Two of these blocks carry the lid of a water-tank compartment and stop it when it is open. Take the hinge pin's axis as datum. The pin is 2 mm across, 30 long, and fixed in the lid. The ledge you stand on lies 10.2 mm below it, with two 3.3 mm holes 14 mm in front of the axis and 7.3 mm either side of the middle. Screws of 2.9 mm come up through them and reach 7.6 mm above the ledge.

The lid straddles you with two slots, each 8.6 mm wide, centred at ±7.3 mm. When it is shut, three of its ribs, 1.8 mm thick, hang to 2.6 mm above the ledge at 0 and ±13.2 mm, and end 4 mm in front of the axis. At 93° open, the flat roof of each slot stands upright behind the pin, 2.32 mm from the axis at its lower end, 9.5 mm below the pin. It must come to rest on you there. Someone may push the open lid backward with 10 N, 218 mm from the pin; you take half. Splashes are normal. We need 200,000 a year.

Half of 10 N × 218 mm is 1.1 N m for each block, and that sets the shape. Two knuckles, 8 mm wide and about 5.7 mm deep, fill the lid's slots with 0.3 mm a side. Their backs are the stop, so no other piece is needed. Each takes 0.57 N m at its root, which lies 228 mm below the push, about 13 MPa, which acetal bears easily. Acetal also lets the pin turn without grease and ignores water.

A 3.2 mm rib ties each knuckle forward to a 6.4 mm screw boss, and a 2 mm plate joins the pair. The screws sit 16 mm ahead of the rear edge about which the block would tip, so each pulls with only some 35 N.

The pin hole is 2.2 mm, for free turning. It needs one slide in the injection mould; everything else draws straight. Pockets from below thin the knuckles and limit sink.

The model, in CadQuery:

```python
"""Hinge block. Its origin is on the ledge, midway between the knuckles and 10.2 below the pin's axis; x runs along the pin, y to the rear, z up.
LEDGE and HINGE_Z are heights above the floor; only their difference counts here."""

import math
import cadquery as cq

RIB_THICKNESS = 3.2
DRAFT, RIB_DRAFT = 1.0, 0.6
BOSS, PILOT = 6.4, 2.3  # for thread-forming screws of 2.9
LEDGE = 424.0
HINGE_Z = 434.2
HINGE_PIN = 2.0
KNUCKLE_X, KNUCKLE, HINGE_FOOT = 7.3, 8.0, -14.0


def slope(degrees):
    return math.tan(math.radians(degrees))


def turned(centre, *profile):
    """A profile (radius, height) revolved about an upright axis."""
    return cq.Workplane("XZ").polyline(profile).close().revolve(360, (0, 0), (0, 1)).translate((*centre, 0))


rise = HINGE_Z - LEDGE

knuckle = (
    cq.Workplane("YZ")
    .polyline([(-3.4, 0), (2.345, 0), (2.19, rise + 2.2), (-2.9, rise + 2.2)])
    .close()
    .extrude(KNUCKLE, both=True)
    .edges("|X and >Z")
    .fillet(2.1)
    .intersect(cq.Workplane("XY").rect(KNUCKLE, 12).extrude(14, taper=RIB_DRAFT))
)
rib = (
    cq.Workplane("XY")
    .center(0, (HINGE_FOOT - 1) / 2)
    .rect(RIB_THICKNESS, -1 - HINGE_FOOT)
    .extrude(rise - 2.5, taper=RIB_DRAFT)
)
# a round boss, BOSS across at its tip
post_height = rise - 2
post = turned(
    (0, HINGE_FOOT),
    (0, 0),
    (BOSS / 2 + post_height * slope(DRAFT), 0),
    (BOSS / 2, post_height),
    (0, post_height),
)
# a cored hole for a thread-forming screw that enters at the ledge, with its lead-in
pilot = turned(
    (0, HINGE_FOOT),
    (0, 0),
    (PILOT / 2 + 0.4, 0),
    (PILOT / 2, 0.5),
    (PILOT / 2, rise),
    (0, rise),
)
pocket = cq.Workplane("XY").center(0, -0.5).rect(4.4, 2.2).extrude(rise - 3, taper=DRAFT)

side = knuckle.union(rib).union(post)
hinge = (
    cq.Workplane("XY")
    .center(0, (HINGE_FOOT - 2 - 6) / 2)
    .rect(2 * KNUCKLE_X, -6 - (HINGE_FOOT - 2))
    .extrude(2, taper=DRAFT)
)
for x in (-KNUCKLE_X, KNUCKLE_X):
    hinge = hinge.union(side.translate((x, 0, 0)))
    hinge = hinge.cut(pilot.translate((x, 0, 0))).cut(pocket.translate((x, 0, 0)))

hinge = hinge.cut(cq.Workplane("YZ").center(0, rise).circle((HINGE_PIN + 0.2) / 2).extrude(15, both=True))

result = hinge
```
